Behind a towing robot, two jaws hold the cart's drawbar eye. Your plate stands upright just ahead of the eye and ties the jaws to two ribs. Heights are from the floor, y from the centre line.

- The jaws are welded to its rear, at z 235–255 and 310–330, each 176 mm wide. So are two gussets, up to z 400 at y ±52–64.
- The 12 mm ribs, inner faces at y ±88, are welded to its front from z 215 up. Their heads reach over it at z 490.
- A release lever and a trigger pass through within y ±24. The trigger rests on your plate at z 434.
- Two M12 × 1 sensors with 17 mm nuts screw in and look rearward. One of them must face the eye, 16 mm thick, wherever it lies between the jaws.

The peak pull is 3,300 N rearward. 100 a year.

I cut this from 15 mm S235, which welds well and gives the sensors' fine threads a good length. It is 200 mm wide, flush with the ribs' outer faces, and runs from z 215 to 490, under their heads.

For strength I take the worst case: the whole pull in the middle, on the strip between the jaws' outer faces, less both sensor holes. 3,300 × 188 / 4 = 155 N m, and (95 − 24) × 15² / 6 = 2,660 mm³, so 58 MPa.

The sensors sit on the centre line at z 272 and 293. That 21 mm pitch is about the closest that the nuts allow, 19.6 mm over their corners. At any height the eye then covers at least 3.5 mm of one sensor's face; whether that switches reliably is to be tested.

The notch for lever and trigger is open at the top and 60 mm wide. Its floor at z 434 is the trigger's stop.

The model, in CadQuery:

```python
"""Hitch face. The catch's trigger rests on the floor of its notch.

Drawn lying flat: x is the brief's y, y is the height from the floor, and z runs forward from the plate's rear face.
"""

import cadquery as cq

SIDES = (-1, 1)  # lower, upper sensor
JAW_Z = 235
JAW_T = 20
MOUTH = 55
FACE_T = 15
FACE_Y = 100
FACE_Z = (215, 490)
LEVER_NOTCH = (26, 424)
SENSOR_PITCH = 21
SENSORS = [(0, JAW_Z + JAW_T + (MOUTH + side * SENSOR_PITCH) / 2) for side in SIDES]
TRIGGER_Z = (434, 450)

(low, high), notch_y = FACE_Z, LEVER_NOTCH[0] + 4

notch = (
    cq.Workplane("XY")
    .moveTo(0, (TRIGGER_Z[0] + high) / 2)
    .rect(2 * notch_y, high - TRIGGER_Z[0])
    .extrude(FACE_T)
    .edges("|Z and <Y")
    .fillet(4)
)

face = (
    cq.Workplane("XY")
    .moveTo(0, (low + high) / 2)
    .rect(2 * FACE_Y, high - low)
    .extrude(FACE_T)
    .edges("|Z")
    .fillet(6)
    .cut(notch)
    .pushPoints(SENSORS)
    .circle(12 / 2)
    .cutThruAll()
)

result = face
```
